- One of two facing jaws that fold over a wet mop and press it down into a basket.
- Datum: the axis of its drive pins, jaw closed and level; x from the middle.
- Drive pins: 10 mm, one at each end, from x 65.8 outward. Each pulls down with 293 N, applied at x 113.
- Guide pins: a 7.1 mm shank, 12 mm long, at each end, 16 mm above the axis. They set the jaw's angle.
- Side walls: 98.8 mm from the middle, 95 mm at its nose.
- Closed, the basket's middle is 30 mm ahead of the axis and its wall 25 mm behind. At the lowest point the floor is 16 mm below.
- The two jaws must leave room between them for a mop handle of 29 mm.
- Load: 586 N from the mop, spread over the underside. The jaw tips through 102° to open.
- Wet, 40 °C, detergent; 60,000 a year.

This is a beam held at its ends and pushed up by the mop, about 20 N m at the middle. I mould it in PP with 30 % glass, as a tray 185 mm long and 43.5 mm wide with 3 mm walls. A 4 mm rib on its back rises to 35 mm above the pins in the middle, where the moment is greatest, and falls toward the ends. Bending there is about 24 MPa; I estimate 30 MPa at the worst spot, against about 80 for the material.

The drive pins are loaded outside the jaw, so each sits in a socket 33 mm deep under the plate, which carries its moment into the rib. An ear at each end holds the guide pin. Bosses reach out to 98.4 mm, close to the walls.

The nose stops 9.5 mm short of the basket's middle. A notch 46 mm wide and 6.5 mm deep makes that 16 mm, so two jaws leave 32 mm for the handle. Slides at both ends of the mould core the bores.

The part in FreeCAD (millimetres):

```python
"""Jaw. Lies closed, its drive pins along X and its nose toward +Y."""

import math

import FreeCAD as App
import Part
from FreeCAD import Vector

DRAFT, SEAT_DRAFT = 1, 0.6
PLAY = 0.3  # behind the pins, in their bores
HALF = 100  # middle to a side wall, well above the closed jaw
HOUSING_T = 23.5
COVER_T = 5
COVER_WALL = 2.2
JAW_L, JAW_NOSE, JAW_HEEL, JAW_WALL, JAW_BEND, JAW_CORNER = 185, 20.5, 23, 3, 7, 7.5
JAW_BACK, JAW_LIP, JAW_SKIRT = 9, -0.5, -8  # heights over the drive pin
JAW_END = JAW_L / 2 + 0.5  # the ears' faces
JAW_RIB_T, JAW_RIB_TOP, JAW_RIB_R = 4, 35, 120
NOTCH_W, NOTCH_DEPTH, NICK_X, NICK_D = 46, 6.5, 28.5, 6
DRIVE_BOSS_D, GUIDE_BOSS_D, BOSS_END, PIN_PITCH = 15.5, 12, 98.4, 16
PIN_D, PIN_L = 10, 60  # drive pins, ISO 2338
PIN_X = HALF + HOUSING_T + COVER_T - COVER_WALL - 0.5 - PIN_L
SHANK_D = 7
SHANK_L = 12

XY = App.Placement()
XZ = App.Placement(Vector(), App.Rotation(Vector(1, 0, 0), 90))  # normal to -Y
YZ = App.Placement(Vector(), App.Rotation(Vector(1, 1, 1), 120))  # normal to +X


def slope(angle):
    return math.tan(math.radians(angle))


def rounded(plane, low, high, *corners):
    """A prism from low to high along a plane's normal, through corners (u, v, radius), the first one sharp."""
    points = [Vector(u, v, low) for u, v, _ in corners]
    path = []
    here = points[0]
    for i in range(1, len(points)):
        corner, radius = points[i], corners[i][2]
        back = (points[i - 1] - corner).normalize()
        ahead = (points[(i + 1) % len(points)] - corner).normalize()
        half = back.getAngle(ahead) / 2
        reach = radius / math.tan(half)
        start = corner + back * reach
        path.append(Part.LineSegment(here, start).toShape())
        here = start
        if radius:
            middle = corner + (back + ahead).normalize() * (radius / math.sin(half) - radius)
            stop = corner + ahead * reach
            path.append(Part.Arc(start, middle, stop).toShape())
            here = stop
    path.append(Part.LineSegment(here, points[0]).toShape())
    prism = Part.Face(Part.Wire(path)).extrude(Vector(0, 0, high - low))
    prism.Placement = plane
    return prism


def post(d, x0, x1, z=0, draft=SEAT_DRAFT):
    """A boss, pin or cored hole along X, d across at x0, that narrows toward x1."""
    length = abs(x1 - x0)
    return Part.makeCone(d / 2, d / 2 - length * slope(draft), length,
                         Vector(x0, 0, z), Vector(x1 - x0, 0, 0))


def both_ends(shape):
    """A shape and its mirror image at the other end of the jaw."""
    return shape.fuse(shape.mirror(Vector(0, 0, 0), Vector(1, 0, 0)))


def jaw_tray(inset=0.0):
    """The tray of a jaw, running on past its nose; with an inset, the room under it."""
    heel, front = -JAW_HEEL - 0.5 + inset, 2 * JAW_NOSE
    side, top = JAW_L / 2 - inset, JAW_BACK - inset
    lean = (top - JAW_SKIRT) * slope(2)
    tray = Part.makeWedge(
        -side, JAW_SKIRT, -front, lean - front, lean - side,
        side, top, -heel, -heel - lean, side - lean,
    )
    tray.Placement = XZ
    bends = [
        e for e in tray.Edges
        if e.CenterOfMass.z > JAW_SKIRT + 1 and e.CenterOfMass.y < JAW_NOSE + 10
    ]
    return tray.makeFillet(JAW_BEND - inset, bends)


end, ear, socket = JAW_END, GUIDE_BOSS_D / 2 + 0.2, PIN_X - PLAY

# fish-belly rib
rib_side = rounded(
    XZ, -2 * ear, 2 * ear,
    (-end, 0, 0), (end, 0, 0), (end, PIN_PITCH + 1, 0), (end / 2, JAW_RIB_TOP, JAW_RIB_R),
    (-end / 2, JAW_RIB_TOP, JAW_RIB_R), (-end, PIN_PITCH + 1, 0),
)
rib = rounded(
    YZ, 5 - end, end - 5,
    (0.5 - ear, JAW_BACK - 1, 0), (ear - 0.5, JAW_BACK - 1, 0), (ear - 0.5, JAW_BACK, 0),
    (JAW_RIB_T / 2, JAW_BACK, 1.5), (JAW_RIB_T / 2 - 0.3, JAW_RIB_TOP + 1, 0),
    (0.3 - JAW_RIB_T / 2, JAW_RIB_TOP + 1, 0), (-JAW_RIB_T / 2, JAW_BACK, 1.5),
    (0.5 - ear, JAW_BACK, 0),
).common(rib_side)
rib_edges = [
    e for e in rib.Edges
    if e.CenterOfMass.z > PIN_PITCH + 5 and abs(e.CenterOfMass.y) > 1
]
rib = rib.makeFillet(1.5, rib_edges)

# an ear at each end carries the guide pin, and slopes into the rib
root, foot = BOSS_END - SHANK_L - JAW_WALL, DRIVE_BOSS_D / 2 + 1
ear_side = rounded(
    XZ, -2 * ear, 2 * ear,
    (root - 1, JAW_BACK - 1, 0), (end + 1, JAW_SKIRT - 20, 0),
    (end + 1, PIN_PITCH + ear + 0.1, 0), (root, PIN_PITCH + ear + 0.1, 4),
)
ears = both_ends(
    rounded(
        YZ, end - 2 * JAW_BEND, end,
        (-foot, JAW_SKIRT, 0), (foot, JAW_SKIRT, 0),
        (ear - 0.3, PIN_PITCH + ear, ear), (0.3 - ear, PIN_PITCH + ear, ear),
    ).common(ear_side)
)
jaw = rib.fuse(jaw_tray()).fuse(ears).removeSplitter().cut(jaw_tray(JAW_WALL))

# end view: the cheeks fall away from nose and heel
jaw = jaw.common(
    rounded(
        YZ, -JAW_L, JAW_L,
        (JAW_NOSE, JAW_RIB_TOP + 1, 0), (-JAW_HEEL - 2, JAW_RIB_TOP + 1, 0), (-JAW_HEEL - 2, JAW_LIP, 0),
        (JAW_WALL + 1 - JAW_HEEL, JAW_LIP, 0), (-JAW_HEEL / 2, JAW_SKIRT, 6), (JAW_NOSE - 10, JAW_SKIRT, 7),
        (JAW_NOSE - 2.5, JAW_LIP + 1, 15), (JAW_NOSE, JAW_BACK, 0),
    )
)

# notch for the mop's neck, with a nick at each side
notch_r = (NOTCH_W**2 / 4 + NOTCH_DEPTH**2) / (2 * NOTCH_DEPTH)
notch = Part.makeCylinder(notch_r, JAW_BACK, Vector(0, JAW_NOSE - NOTCH_DEPTH + notch_r, 0))
jaw = jaw.cut(notch)
for x in (-NICK_X, NICK_X):
    jaw = jaw.cut(Part.makeCylinder(NICK_D / 2, JAW_BACK, Vector(x, JAW_NOSE + NICK_D / 3, 0)))

# rounded corners at the nose
jaw = jaw.common(
    rounded(
        XY, JAW_SKIRT, JAW_RIB_TOP + 1,
        (-end, -2 * JAW_HEEL, 0), (end, -2 * JAW_HEEL, 0),
        (end, JAW_NOSE + 0.5, JAW_CORNER), (-end, JAW_NOSE + 0.5, JAW_CORNER),
    )
)

# a long socket under the plate takes the drive pin's moment to the rib
r, mouth, floor = DRIVE_BOSS_D / 2 + 0.1, JAW_L / 2 - JAW_WALL + 0.5, socket - 2
lean = 2 * r * slope(DRAFT)
socket_side = rounded(
    XZ, -2 * r, 2 * r,
    (floor + lean, -2 * r, 0), (mouth + 1, -2 * r, 0), (mouth + 1, 2 * r, 0), (floor - lean, 2 * r, 0),
)
sockets = both_ends(
    rounded(
        YZ, floor - 1, mouth,
        (-r - 0.2, JAW_BACK - JAW_WALL, 0), (-r, -r, r - 0.1),
        (r, -r, r - 0.1), (r + 0.2, JAW_BACK - JAW_WALL, 0),
    ).common(socket_side)
)
jaw = jaw.fuse(sockets).removeSplitter()

# bosses that reach to the walls, bored for the pins; the ear is cored between them
bosses = both_ends(
    post(DRIVE_BOSS_D, end, BOSS_END, draft=DRAFT)
    .fuse(post(GUIDE_BOSS_D, end, BOSS_END, PIN_PITCH, DRAFT))
)
core_z = (DRIVE_BOSS_D + 2 * PIN_PITCH - GUIDE_BOSS_D) / 4
core_end = end - (SHANK_L - 3)
core_tip = 1 - (SHANK_L - 3) * slope(DRAFT)
core_y = (PIN_D - 1) / 2 - 1
core_side = post(2, end, core_end, core_z, DRAFT)
core = rounded(
    XZ, -core_y, core_y,
    (end, core_z - 1, 0), (end, core_z + 1, 0),
    (core_end, core_z + core_tip, 0), (core_end, core_z - core_tip, 0),
).multiFuse([
    core_side.translated(Vector(0, -core_y, 0)),
    core_side.translated(Vector(0, core_y, 0)),
])
bores = both_ends(
    Part.makeCylinder(PIN_D / 2 + 0.05, BOSS_END - socket, Vector(socket, 0, 0), Vector(1, 0, 0))
    .fuse(post(SHANK_D, BOSS_END, BOSS_END - SHANK_L - PLAY, PIN_PITCH))
    .fuse(core)
)

result = jaw.fuse(bosses).cut(bores).removeSplitter()
Part.show(result)
```
